This part bridges a humanoid's torso from flank to flank and carries both shoulders. x is from the middle, y rearward.
- Below: two upright flank plates, 8 mm thick, centred at x = ±108, with M4 threads at y = -32, 0 and 32.
- Above: two shoulder mounts, 12 mm thick, centred at x = ±140, with M5 threads at y = ±33, screwed from beneath.
- On top: a loudspeaker in an ABS box, with 3.4 mm holes at x = ±32.5, y = -26, and a brake resistor with holes at x = ±54.5, y = 33. The resistor gives off up to 100 W steadily, or 5 kJ in one burst, and relies on this part to cool it; its thermal cut-out opens at 120 °C.
- Cables for the head, the loudspeaker and the main switch pass through it, the head's near the middle.
- Load: an arm held out sideways with 3 kg bends it with 40 N m at the flank; both arms may do so together.
- The outer shell's inside is at x = ±149.5.

Yearly need: 50.

Bending from the arms sets the section, and the resistor wants metal that conducts heat. A 6061 plate carries the one and helps with the other: 292 × 84 mm and 10 mm thick, milled flat with all its holes from above and below.

Two openings of 50 × 52 mm save weight and pass cables. They are also the weakest place: beside the resistor's threads 29 mm of width is left. Both arms out put 40 N m there: 40,000 / (29 × 10² / 6) = 83 MPa, well under the alloy's yield of roughly 270 MPa, even if the flanks help with nothing.

A middle opening of 36 × 34 mm takes the head's cables. Loudspeaker and resistor screw into M3 threads cut right through the plate, so the resistor lies flat on the metal. Plain clearance holes for the M4 and M5 screws leave the mounts a little room to line up. The ends stop 3.5 mm short of the shell.

The plate can't be relied on to cool the resistor at a steady 100 W. Its free surface is about 0.04 m²; at 10 W/m²K, and 80 K above air of 40 °C, it sheds 0.04 × 10 × 80 = 32 W before the cut-out opens, and what the flanks and mounts draw off besides is not assured. Nor may the plate get that hot: the loudspeaker's ABS box softens from about 90 °C. Held to 70 °C, the plate sheds only 0.04 × 10 × 30 = 12 W. Short bursts are no trouble: the plate weighs 0.49 kg, and 5 kJ warm it by 5,000 / (0.49 × 900) = 11 K. No other form of the plate cures this: 100 W at 30 K take 100 / (10 × 30) = 0.33 m², eight times what it has, and the computers 9 mm beneath it and the shoulder drives 9 mm above leave no room for such fins.

So this need stays unmet, and the lead engineer has to choose before the plate is made. Either the resistor moves off the plate to a heat sink of its own of 0.6 K/W or better, which 100 W bring to 40 + 100 × 0.6 = 100 °C, or the robot's control holds its mean heat to 12 W. The first is the better way, as it alone keeps the full 100 W; the plate then only loses the resistor's two threads. Until that is settled, the model below has the resistor on the plate, as the brief asks.

CAD program (build123d, mm):

```python
"""Shoulder beam. x and y are the brief's; z counts from the torso's datum, 325 mm below the plate's underside."""

import math
from collections import namedtuple
from dataclasses import dataclass
from build123d import *

CLEAR = {2: 2.4, 2.5: 2.9, 3: 3.4, 4: 4.5, 5: 5.5, 6: 6.6, 8: 9}  # ISO 273, medium
CAP_HEAD = {2: (3.8, 1.5), 2.5: (4.5, 2), 3: (5.5, 2.5), 4: (7, 3), 5: (8.5, 4), 6: (10, 5)}  # ISO 4762: diameter, key
DEEP_CORNER = 9  # inside corner of a deep milled opening
BEARINGS = {"6701": (12, 18, 4), "6705": (25, 32, 4), "6805": (25, 37, 7), "6901": (12, 24, 6), "32905": (25, 42, 12)}
Bolts = namedtuple("Bolts", "circle thread count")
Motor = namedtuple("Motor", "d stack length gap_d bore torque rpm volts stator_grams rotor_grams")
Socket = namedtuple("Socket", "w depth r angle")  # two stand on each drive board, this angle to either side of -y: the bus comes in by one and goes on by the other
Core = namedtuple("Core", "name bearing shaft_bore flat tube tube_bore board cover dowel lead lead_r bridge_r rotor_ring output_ring socket")
SMALL = Core("small", bearing="6701", shaft_bore=9, flat=0.6, tube=8, tube_bore=6.5, board=40, cover=7.5, dowel=2,
             lead=1.3, lead_r=16.8, bridge_r=13.2, rotor_ring=29, output_ring=23, socket=Socket(10.05, 4.9, 16, 27))  # sockets: Harwin Gecko G125, 2 x 6 contacts, whose tails stand outside the rotor's ring
WEB = 2.5  # bulkhead of housing and shield, and the height of the housing's bearing boss
WAVE_ROOM = 0.6  # for the wave washer behind the rear rotor bearing, whose outer ring slides
SHIELD_SPIGOT = 2
SHIELD_RIM = 3.5
PHASE_ANGLES = (0, 90, 180)
BRAKE_ANGLE = 270


@dataclass(frozen=True)
class Module:
    name: str
    d: float  # outside diameter
    nose: float  # pilot for the link that carries the module
    plate: float  # thickness of that link at the pilot
    seat: float  # from the output face to the face that it bears on
    flange: float  # width of the ring gear behind that face
    out: float  # output flange diameter
    hub: float  # and its thickness
    mount: Bolts
    output: Bolts
    tie: Bolts
    tie_length: float
    motor: Motor
    core: Core
    gearing: str
    ratio: int
    rated: float  # N m at the output, steady: at most 86% of motor x ratio through cycloid discs, 62% through a strain wave
    peak: float
    gear: float  # diameter of the ring of pins, or of the flexspline
    roller: float  # diameter of the output bearing's crossed rollers
    brake: float = 0  # room for a power-off brake

    @property
    def gear_end(self):
        return -self.seat - self.flange

    @property
    def stack_top(self):
        return self.gear_end - WEB - 1 - (self.motor.length - self.motor.stack) / 2

    @property
    def input_low(self):
        return self.gear_end + WEB + 0.5

    @property
    def magnet_over(self):
        return min(2, (self.motor.length - self.motor.stack) / 2 - 2.5)

    @property
    def brake_low(self):
        return self.rear_boss + 0.5

    @property
    def rear_boss(self):
        return self.shield_top + WEB + WAVE_ROOM

    @property
    def shield_top(self):
        return self.gear_end - WEB - self.motor.length - 2 - self.brake

    @property
    def board_top(self):
        return self.shield_top - SHIELD_SPIGOT - SHIELD_RIM

    @property
    def length(self):
        return self.core.cover - self.board_top

    @property
    def shaft(self):
        return BEARINGS[self.core.bearing][0]

    @property
    def dome(self):
        return self.tie.circle - CAP_HEAD[self.tie.thread][0] - 0.6

    @property
    def leads(self):
        return [Rot(0, 0, angle) * Pos(self.core.lead_r, 0, self.shield_top) for angle in (*PHASE_ANGLES, *[BRAKE_ANGLE] * bool(self.brake))]

    @property
    def board(self):
        """The drive board turns its back to the end shield."""
        return Pos(0, 0, self.board_top) * Rot(0, 180, 0)


D = Module("D", d=72, nose=56, plate=5, seat=9, flange=14, out=48, hub=8, mount=Bolts(64, 4, 6), output=Bolts(40, 4, 6), tie=Bolts(66, 3, 3), tie_length=50,
           motor=Motor(60, 10, 19, 43, 33, 0.5, 4000, 48, 138, 54), core=SMALL, gearing="strain wave", ratio=100, rated=31, peak=60, gear=48, roller=2.5, brake=13)
SHOULDER_FACE_X = 150
BASE_Z = (20, 34)
SIDE_X = (104, 112)
SIDE_HALF = 50
BEAM_Z, BEAM_HALF, NECK_PLATE_Z = (325, 335), 42, (420, 426)
MOUNT_X = (134, SHOULDER_FACE_X - D.seat + D.plate)
PANEL_T, FLANGE_T = 4, 2.5
BATTERY_Y = (-24, 98)
UNITS = {"Motion computer": (150, 104, 40), "AI computer": (110, 104, 44), "Bridge pack": (136, 100, 36), "Converter 24 V": (74, 74, 32), "Converter 12 V": (74, 74, 32),
         "Contactor": (36, 40, 36), "Pack socket": (30, 24, SIDE_HALF + BATTERY_Y[0]), "Loudspeaker": (56, 28, 30), "Inertial unit": (36, 24, 14), "Microphone array": (60, 24, 8),
         "Safety relay": (60, 90, 22.5), "Brake resistor": (100, 16, 36), "Ankle fuse": (20, 14, 12)}  # flanged cases: width, height, depth
DOWN = (Align.CENTER, Align.CENTER, Align.MAX)
X, Y, Z = Vector(1, 0, 0), Vector(0, 1, 0), Vector(0, 0, 1)
SIDES = (1, -1)


def facing(point, way, socket=None):
    """A place whose z points along way; a module's socket looks toward socket."""
    return Plane(point, x_dir=None if socket is None else way.cross(socket), z_dir=way).location


def holes(places, d, depth):
    with Locations(*places):
        Cylinder(d / 2, depth, align=DOWN, mode=Mode.SUBTRACT)


def outline(corners):
    """A face from corners (a, b) or (a, b, radius)."""
    points, arcs = [Vector(*c[:2]) for c in corners], []
    for k, (corner, here) in enumerate(zip(corners, points)):
        back, on = (points[k - 1] - here).normalized(), (points[(k + 1) % len(points)] - here).normalized()
        radius, half = corner[2] if len(corner) > 2 else 0, math.radians(back.get_angle(on)) / 2
        arcs.append((here + back * radius / math.tan(half), here + (back + on).normalized() * radius * (1 / math.sin(half) - 1), here + on * radius / math.tan(half)) if radius else (here,))
    return closed(arcs)


def closed(arcs):
    edges = []
    for arc, following in zip(arcs, [*arcs[1:], arcs[0]]):
        edges += [Edge.make_three_point_arc(*arc)] if len(arc) == 3 else []
        edges += [Edge.make_line(arc[-1], following[0])] if (arc[-1] - following[0]).length > 1e-6 else []
    return Face(Wire(edges))


def rect(a, b, radius=0):
    return outline([(a[0], b[0], radius), (a[1], b[0], radius), (a[1], b[1], radius), (a[0], b[1], radius)])


def slab(face, axis, span, mode=Mode.ADD):
    """Extrudes an outline, or several, along X (drawn in y, z), Y (in x, z) or Z (in x, y) over span."""
    plane = Plane.YZ if axis is X else Plane.XZ if axis is Y else Plane.XY
    faces = face if isinstance(face, list) else [face]
    extrude([(plane * f).translate(axis * span[0]) for f in faces], span[1] - span[0], dir=axis, mode=mode)


def flange_screws(name, place=Location()):
    w, h, _ = UNITS[name]
    return [place * Pos(s * (w / 2 + 4.5), y, FLANGE_T) for s in SIDES for y in ((h / 2 - 8, 8 - h / 2) if h > 80 else (0,))]


SIDE_MID, MOUNT_MID = sum(SIDE_X) / 2, sum(MOUNT_X) / 2
LOUDSPEAKER = facing((0, -26, BEAM_Z[1]), Z, -Y)
BRAKE_RESISTOR = facing((0, 33, BEAM_Z[1]), Z, -Y)  # the beam takes the heat of its bursts, but not a steady 100 W


def side_screws(s):
    """From the base, the beam, the front panel and the rear panel into the side plate on side s."""
    x, y = s * SIDE_MID, SIDE_HALF + PANEL_T
    return ([facing((x, v, BASE_Z[0]), -Z) for v in (-32, 0, 32)], [Pos(x, v, BEAM_Z[1]) for v in (-32, 0, 32)],
            [facing((x, -y, z), -Y) for z in (94, 206, 288)], [facing((x, y, z), Y) for z in (206, 288)])


def mount_screws(s):
    """From the beam and the neck plate into the shoulder mount on side s."""
    return [facing((s * MOUNT_MID, y, BEAM_Z[0]), -Z) for y in (-33, 33)], [Pos(s * MOUNT_MID, y, NECK_PLATE_Z[1]) for y in (-33, 33)]


with BuildPart() as beam:
    slab(rect((-MOUNT_X[1], MOUNT_X[1]), (-BEAM_HALF, BEAM_HALF), 3), Z, BEAM_Z)
    for s in SIDES:
        slab(rect(sorted((s * 44, s * 94)), (-26, 26), DEEP_CORNER), Z, BEAM_Z, Mode.SUBTRACT)
        holes(side_screws(s)[1], CLEAR[4], 10)
        holes(mount_screws(s)[0], CLEAR[5], 10)
    slab(rect((-18, 18), (-10, 24), DEEP_CORNER), Z, BEAM_Z, Mode.SUBTRACT)  # cable way
    holes(flange_screws("Loudspeaker", LOUDSPEAKER) + flange_screws("Brake resistor", BRAKE_RESISTOR), 3, 14)

result = beam.part
```
